- Bevel gear on the front end of a hollow drive shaft in a robot's forearm. It turns the wrist's tilt drive through 90°.
- Datum: the point where the two shaft axes cross.
- Mate: an equal bevel gear, 18 teeth, module 2, with stub teeth.
- Hollow shaft: 14 mm bore at its front, which begins 21.1 mm from the datum; its outside there is free.
- A ball bearing's inner ring (20 mm bore, 23.8 mm outside) stands on the same shaft, its front face at 41.1 mm. The gear has to locate against this ring only.
- A second shaft runs inside. Its thrust bearing, 18 mm across, lies between 15.6 and 21.1 mm.
- All turns in a slot 44 mm high and 42 mm wide, in grease.
- Torque 11.4 N m peak, both ways, up to 350 rpm. 500 a year.

The gear has to wrap round another shaft's thrust bearing and still grip its own shaft. Its bore is 19 mm: 0.5 mm clear of the bearing all round, and the same diameter serves as the press seat.

The seat is 20 mm long with 0.03 mm interference. Hub and hollow shaft then press at about 50 N/mm², which holds 0.12·50·π·19²·20/2 = 68 N m. The drive needs 11.4, so no key has to weaken the 3.5 mm hub wall.

Equal gears at 90° give a 45° pitch cone and 36 mm pitch diameter. Over the tips it measures 38.3 mm and clears the slot by nearly 3 mm above and below, and by 1.9 mm at the sides. A face of 4.6 mm leaves the middle free for the inner drive. At the mean radius the teeth carry about 700 N.

The hub steps down to 23.5 mm where it meets the bearing, so it touches the inner ring alone. The part is turned from 16MnCr5, its teeth milled, then case-hardened, ground in the bore and lapped with its mate.

CAD program (build123d, mm):

```python
"""Outer shaft mitre."""

import math
from collections import namedtuple
from types import SimpleNamespace as Sizes
from build123d import *

FOREARM_LENGTH = 600
LEAD_IN = 0.5
SEAT = {20: 0.013, 120: 0.022}  # shafts of taper rollers up to a diameter: m5
BALL_SEAT = 0.005
THIN_SEAT = 0.011  # k5, at its top; the preload is set with the rings on their seats
TIGHT = 0.02
SLIDING = 0.01
BACKLASH = 0.01  # off each tooth
PRESSURE_ANGLE = 20
BALL_BEARING = {"6202": (15, 35, 11), "6000": (10, 26, 8), "6804": (20, 32, 7), "626": (6, 19, 6)}
THIN_BEARING = {"71816": (80, 100, 10), "71810": (50, 65, 7), "71806": (30, 42, 7)}  # angular contact, 25 degrees, in preloaded pairs back to back
TAPER_BEARING = {"32924": (120, 165, 29), "32916": (80, 110, 20), "30204": (20, 47, 15.25), "30202": (15, 35, 11.75)}  # ISO 355
THRUST_BEARING = {"F6-12M": (6, 12, 4.5), "F10-18M": (10, 18, 5.5)}  # grooved washers with caged balls
NEEDLE_BEARING = {"HK1010": (10, 14, 10), "HK1015": (10, 14, 15), "HK1210": (12, 16, 10)}
BEARING = BALL_BEARING | THIN_BEARING | TAPER_BEARING | NEEDLE_BEARING | THRUST_BEARING
RUNNING_GAP = 0.3  # at the faces of the wrist's bevel shafts, which only their thrust bearings touch


class Teeth(namedtuple("Teeth", "module count low high shift", defaults=[0])):
    """A spur gear's teeth, from low to high along its axis."""
    pitch = property(lambda t: t.module * t.count)
    tip = property(lambda t: t.pitch + 2 * t.module * (1 + t.shift))
    root = property(lambda t: t.pitch - 2 * t.module * (1.25 - t.shift))


def centres(a, b):
    return (a.pitch + b.pitch) / 2


def polar(r, angle, about=(0, 0)):
    return about[0] + r * math.cos(math.radians(angle)), about[1] + r * math.sin(math.radians(angle))


def heading(a, b):
    return math.degrees(math.atan2(b[1] - a[1], b[0] - a[0]))


def ring_of(count, circle, start=0, about=(0, 0)):
    return [polar(circle / 2, start + 360 * k / count, about) for k in range(count)]


FLOOR_PLATE = 20  # the site's tapped steel plate, which the robot is screwed to and which is no part of it
OUTER_SHAFT = 20
SHAFT_HEX = {5: 17, 6: 8}
WRIST_LENGTH = 122
SPIGOT_LENGTH = 4
TUBE_FRONT = WRIST_LENGTH - FOREARM_LENGTH
CHEEK_OUTER = 41
CHEEK_WHEEL = {5: Teeth(1.25, 63, 41.5, 55.5, 0.3), 6: Teeth(1.25, 63, 43, 55.5, 0.3)}
CHEEK_PINION, IDLER = Teeth(1.25, 12, 41.2, 55.5, 0.3), Teeth(1.25, 24, 41.8, 55.8, -0.3)
IDLER_X = centres(CHEEK_WHEEL[5], IDLER)
CROSS_X = IDLER_X + centres(IDLER, CHEEK_PINION)
MITRE_ROOM = Sizes(half=CHEEK_OUTER - 2 * BEARING["HK1210"][2], high=22, floor=55)
BEVEL = Sizes(module=2, addendum=0.8, dedendum=1, mitre_face=4.6, flange_face=7, land=0.3)  # stub teeth
MITRE_TEETH, FLANGE_PINION, FLANGE_WHEEL = {5: 18, 6: 12}, 12, 19
MITRE_HEX = 10  # carries the torque of axis 5 from its mitre to its cross shaft
TILT = Sizes(radius=30, half=29, nose=57, end=50, cap=6, bearings=(22, 43), cap_screws=ring_of(4, 49.4, 45), screws=ring_of(3, 19, -90), dowels=ring_of(3, 19, 90),
             trunnion=28, trunnion_end=22, trunnion_screws=ring_of(4, 38, 45), pullers=ring_of(2, 38))
BEVEL_THRUST = "F6-12M"
THRUST_SPIGOT = 3


def facing(turn):
    return lambda x=0, y=0, z=0: Pos(x, y, z) * turn


up = facing(Rot(0, 0, 0))


def outline(circles, inset=0):
    """The face inside the circles and their tangents, made smaller all round by inset."""
    normals = [heading(a, b) - math.degrees(math.acos(max(-1, min(1, (a[2] - b[2]) / math.dist(a[:2], b[:2])))))
               for a, b in zip(circles, circles[1:] + circles[:1])] if len(circles) > 1 else []
    if not normals:
        return Face(Wire.make_circle(circles[0][2] - inset, Plane(origin=circles[0][:2])))
    arcs = []
    for (x, y, r), start, end in zip(circles, normals[-1:] + normals, normals):
        sweep = (end - start) % 360 if r > 0 else -((start - end) % 360)
        radius = max(r - inset, min(r, 3)) if r > 0 else r - inset
        centre = polar((r - inset - radius) / max(math.cos(math.radians(sweep / 2)), 0.1), start + sweep / 2, (x, y))
        arcs.append([polar(radius, start + sweep * k / 2, centre) for k in range(3)])
    edges = []
    for arc, following in zip(arcs, arcs[1:] + arcs[:1]):
        edges.append(Edge.make_three_point_arc(*arc))
        if math.dist(arc[2], following[0]) > 1e-3:
            edges.append(Edge.make_line(arc[2], following[0]))
    return Face(Wire(edges))


def polygon(points):
    return Face(Wire.make_polygon([Vector(*p) for p in points]))


def pad(at, sketch, low, high, mode=Mode.ADD):
    """Extrudes a sketch, or an outline, from low to high along the z of a place."""
    sketch = outline(sketch) if isinstance(sketch, list) else sketch
    return extrude(at * Pos(0, 0, low) * sketch, high - low, dir=Plane(at).z_dir, mode=mode)


def spun(points, at=Location(), mode=Mode.ADD):
    """Revolves points (diameter, z) about the z of a place."""
    return revolve(at * polygon([(d / 2, 0, z) for d, z in points]), Axis(at.position, Plane(at).z_dir), mode=mode)


def stepped(start, *steps, inside=False, sharp=(), lead=LEAD_IN):
    """Points (diameter, z) of a shaft or bore from its steps (diameter, up to z), with a lead-in on each edge."""
    way, points = -1 if inside else 1, []
    for k, (d, end) in enumerate(steps):
        before, after = (min(lead, way * (d - steps[j][0]) / 2) if 0 <= j < len(steps) else lead for j in (k - 1, k + 1))
        points += [(d - 2 * way * before, start), (d, start + before)] if before > 0.1 and d and d not in sharp else [(d, start)]
        points += [(d, end - after), (d - 2 * way * after, end)] if after > 0.1 and d and d not in sharp else [(d, end)]
        start = end
    return [p for p, q in zip(points, [(0, math.inf)] + points) if math.dist(p, q) > 1e-6]


Round = namedtuple("Round", "outside bore teeth hexagon", defaults=[(), None, 0])


def turned(shape):
    """Revolves a Round, and gives it its teeth and hexagon."""
    teeth = shape.teeth
    outside = [(teeth.root - 0.2 if teeth and d == teeth.tip else d, z) for d, z in shape.outside]
    spun(outside + list(shape.bore or [(0, outside[0][1]), (0, outside[-1][1])])[::-1])
    if teeth:
        pad(up(), Face(tooth_ring(teeth), [Wire.make_circle(teeth.root / 2 - 0.6)]), teeth.low, teeth.high)
    if shape.hexagon:
        pad(up(), hexagon(shape.hexagon), outside[0][1], outside[-1][1], Mode.SUBTRACT)


def hexagon(flats):
    return polygon(ring_of(6, flats / math.cos(math.radians(30))))


def half_tooth(radius, pitch_radius, thickness):
    """Half the angle that an involute tooth takes at a radius, in degrees."""
    pressure = math.radians(PRESSURE_ANGLE)
    there = math.acos(min(1, pitch_radius * math.cos(pressure) / radius))
    return math.degrees(thickness / (2 * pitch_radius) + math.tan(pressure) - pressure - math.tan(there) + there)


def tooth_ring(teeth):
    pressure = math.radians(PRESSURE_ANGLE)
    thickness = teeth.module * (math.pi / 2 + 2 * teeth.shift * math.tan(pressure)) - BACKLASH
    root, tip = teeth.root / 2, teeth.tip / 2
    foot = max(root, teeth.pitch / 2 * math.cos(pressure))
    flank = [(r, half_tooth(r, teeth.pitch / 2, thickness)) for r in (foot, (foot + tip) / 2, tip)]
    edges, step = [], 360 / teeth.count
    for k in range(teeth.count):
        for side in (-1, 1):
            edges.append(Edge.make_three_point_arc(*[polar(r, k * step + side * half) for r, half in flank]))
            if foot > root:
                edges.append(Edge.make_line(*[polar(r, k * step + side * flank[0][1]) for r in (root, foot)]))
        edges.append(Edge.make_line(polar(tip, k * step - flank[2][1]), polar(tip, k * step + flank[2][1])))
        edges.append(Edge.make_line(polar(root, k * step + flank[0][1]), polar(root, (k + 1) * step - flank[0][1])))
    return Wire(edges)


def hexagon_end(flats, low, high):
    """Mills a hexagon on a shaft, onto which its wheel is pressed."""
    pad(up(), Face(Wire.make_circle(flats), [hexagon(flats + TIGHT).outer_wire()]), low, high, Mode.SUBTRACT)


def seat_of(bearing):
    d = BEARING[bearing][0]
    if bearing in TAPER_BEARING:
        return d + next(over for largest, over in SEAT.items() if d <= largest)
    return d + (BALL_SEAT if bearing in BALL_BEARING else THIN_SEAT if bearing in THIN_BEARING else 0)


TUBE_NOSE = TUBE_FRONT - SPIGOT_LENGTH
Bevel = namedtuple("Bevel", "count mate bore back hexagon", defaults=[None])
MITRE_APEX, MITRE_BACK, PINION_BACK = CROSS_X - FOREARM_LENGTH, MITRE_ROOM.half - RUNNING_GAP, TILT.trunnion_end - RUNNING_GAP
THRUST_STEP = (BEARING[BEVEL_THRUST][0] - SLIDING, CHEEK_PINION.high + THRUST_SPIGOT)
BEVELS = {"Outer shaft mitre": Bevel(MITRE_TEETH[5], MITRE_TEETH[5], OUTER_SHAFT - 1, [(26, TUBE_NOSE - MITRE_APEX - 1), (23.5, TUBE_NOSE - MITRE_APEX)]),
          "Right cross mitre": Bevel(MITRE_TEETH[5], MITRE_TEETH[5], MITRE_HEX - 0.5, [(20, MITRE_BACK)], MITRE_HEX),
          "Inner shaft mitre": Bevel(MITRE_TEETH[6], MITRE_TEETH[6], 9, [(16, 15.6)]),
          "Left cross mitre": Bevel(MITRE_TEETH[6], MITRE_TEETH[6], 9, [(18, MITRE_BACK)]),
          "Flange pinion": Bevel(FLANGE_PINION, FLANGE_WHEEL, 0, [(18, PINION_BACK), (seat_of("HK1010"), CHEEK_WHEEL[6].high - 0.2), THRUST_STEP], SHAFT_HEX[6]),
          "Flange wheel": Bevel(FLANGE_WHEEL, FLANGE_PINION, 14, [(33, TILT.bearings[0])])}


def bevel_cone(gear):
    """Pitch angle and outer cone distance."""
    return math.atan2(gear.count, gear.mate), BEVEL.module / 2 * math.hypot(gear.count, gear.mate)


def bevel_round(gear):
    angle, cone = bevel_cone(gear)
    point = lambda height, k=1: (2 * k * (cone * math.sin(angle) + height * math.cos(angle)), k * (cone * math.cos(angle) - height * math.sin(angle)))
    face = BEVEL.mitre_face if gear.count == gear.mate else BEVEL.flange_face
    tip, root, toe = BEVEL.addendum * BEVEL.module, -BEVEL.dedendum * BEVEL.module, 1 - face / cone
    (heel, z), (foot, rim) = point(tip), point(root - 0.5)
    outside = [point(tip, toe), (heel, z), (heel, z + BEVEL.land)] + stepped(rim + BEVEL.land, (foot, rim + BEVEL.land), *gear.back, sharp=[foot], lead=0 if gear.bore else 0.3)
    if not gear.bore:
        return Round(outside)
    dish = point(root, toe)
    return Round(outside, [(outside[0][0] - 0.6, outside[0][1]), dish] + stepped(dish[1], (gear.bore, outside[-1][1]), inside=True, lead=0), hexagon=gear.hexagon)


def bevel_gap(gear):
    """The room between two teeth: an involute on the back cone, drawn toward the apex."""
    angle, cone = bevel_cone(gear)
    radius = cone * math.tan(angle)
    thickness, half_pitch = BEVEL.module * math.pi / 2 - BACKLASH, 180 / gear.count * math.cos(angle)
    root, tip = radius - BEVEL.dedendum * BEVEL.module, radius + (BEVEL.addendum + 0.15) * BEVEL.module
    foot = max(root + 0.2, radius * math.cos(math.radians(PRESSURE_ANGLE)))

    def section(k):
        def point(r, side):
            turn = side * (half_pitch - half_tooth(r, radius, thickness)) / math.cos(angle)
            p = Vector(*polar(r * math.cos(angle), turn), cone / math.cos(angle) - r * math.sin(angle))
            return p * (k * cone / p.dot(Vector(math.sin(angle), 0, math.cos(angle))))
        edges = [Edge.make_line(point(r, -1), point(r, 1)) for r in (root, tip)]
        for side in (-1, 1):
            edges += [Edge.make_line(point(root, side), point(foot, side)), Edge.make_three_point_arc(*[point(r, side) for r in (foot, (foot + tip) / 2, tip)])]
        return Wire(edges)
    return Solid.make_loft([section(0.5), section(1.25)], ruled=True)


SITE = Pos(0, 0, FLOOR_PLATE)  # does not move this gear: the point where the shaft axes cross is its origin, and its back is toward +z


def point(at, *local):
    return [round(v, 4) for v in (SITE * at * Pos(*(local or (0, 0, 0)))).position]


gear = BEVELS["Outer shaft mitre"]

with BuildPart() as wheel:
    turned(bevel_round(gear))
    with PolarLocations(0, gear.count, 180 / gear.count):
        add(bevel_gap(gear), mode=Mode.SUBTRACT)
    if not gear.bore:
        hexagon_end(gear.hexagon, CHEEK_WHEEL[6].low, gear.back[-1][1])

result = wheel.part
```
